In a grain crusher the grain must fall past the motor, from the hopper's spout to an inlet in the base plate, without letting dust out. Heights count from the top of a channel pressed 2 mm up in the plate, where this part stands, round a 30 mm inlet on its own axis. The spout, 32 mm outside, hangs on the same axis and ends at 151 mm; the funnel's underside is at 165 mm. A foam ring on the spout, 45 mm outside and 6 mm high when free, has to be squeezed to 4 mm against this part's upper end. The motor's flat side stands 25 mm from the axis. Yearly need: 20,000.

Stock welded tube in S235, 40 x 1.5 mm, needs only sawing and deburring, so there is no tool to pay for.

The length follows from the foam: 165 − 4 = 161 mm. The spout then dips 10 mm into the tube, so grain can't reach the foam joint directly.

The 37 mm bore leaves 2.5 mm round the spout, which takes up the hopper's play when it is seated. The tube's end, between 37 and 40 mm, lies wholly under the foam ring. Outside, 5 mm remain to the motor.

The price of the wide bore is a 3.5 mm ledge round the inlet, where a few kernels stay behind.

CAD program (OpenSCAD, mm):

```openscad
// Feed tube.

$fn = 96;

deflector_h = 47;
base_t = 2;
deck = deflector_h + base_t;  // top of the base
tube_d = 40;
tube_t = 1.5;
ring_fitted = 4;
channel_h = 2;
housing_h = 233;
funnel_depth = 66;
rim = deck + housing_h;
funnel_z = rim - funnel_depth;
tube_h = funnel_z - ring_fitted - deck - channel_h;
eps = 0.01;

module tube(d, wall, h) {
    difference() {
        cylinder(d = d, h = h);
        translate([0, 0, -eps])
            cylinder(d = d - 2 * wall, h = h + 2 * eps);
    }
}

tube(tube_d, tube_t, tube_h);
```
